Inside each joint of a robot arm, one signal lead runs from the greased gear space into the dry space beside the motor housing. This piece closes the slot that it passes through.

- Slot: 11 x 5 mm overall with round ends, 9 to 12 mm deep, in an aluminium wall.
- Lead: 2 mm round, in the middle of the slot. Its plug, 9 x 2.8 mm, is already fitted and goes through the slot first.
- Keep gear grease out of the dry space for the life of the joint. Nothing moves here.
- It must stay in place without adhesive and be fitted by hand.
- 280 a year.

The plug is far bigger than the lead, so the seal has to go on sideways after the plug has passed. A 0.3 mm slit from the edge to the 2 mm centre hole lets it open round the lead.

The outline is the slot's own shape, made 0.6 mm larger each way: 11.6 x 5.6 mm. Pushed in, the rubber is squeezed by more than the width of the slit, which closes it and grips the lead. The same squeeze holds the seal in place.

NBR stands up to gear grease. The piece has one constant outline, so it is laser-cut from 5 mm sheet with no mould. 5 mm fits within the shallowest slot and is thick enough to push in square.

CAD program (build123d, mm):

```python
"""Lead seal."""

import functools
from build123d import *

GAUGE_LEAD_D, LEAD_SLOT = 2, (11, 5)  # the torque sensor's eight screened cores, and the slot that passes their plug of 9 x 2.8
LEAD_SEAL_T, LEAD_SQUEEZE, LEAD_SLIT = 5, 0.6, 0.3


@functools.cache
def make_lead_seal():
    """Slit, so that it goes round the lead once the plug has passed; the slot squeezes it shut."""
    with BuildPart() as seal:
        with BuildSketch():
            SlotOverall(*(size + LEAD_SQUEEZE for size in LEAD_SLOT))
            Circle(GAUGE_LEAD_D / 2, mode=Mode.SUBTRACT)
            Rectangle(LEAD_SLIT, LEAD_SLOT[1], align=(Align.CENTER, Align.MIN), mode=Mode.SUBTRACT)
        extrude(amount=LEAD_SEAL_T)
    return seal.part


result = make_lead_seal()
```
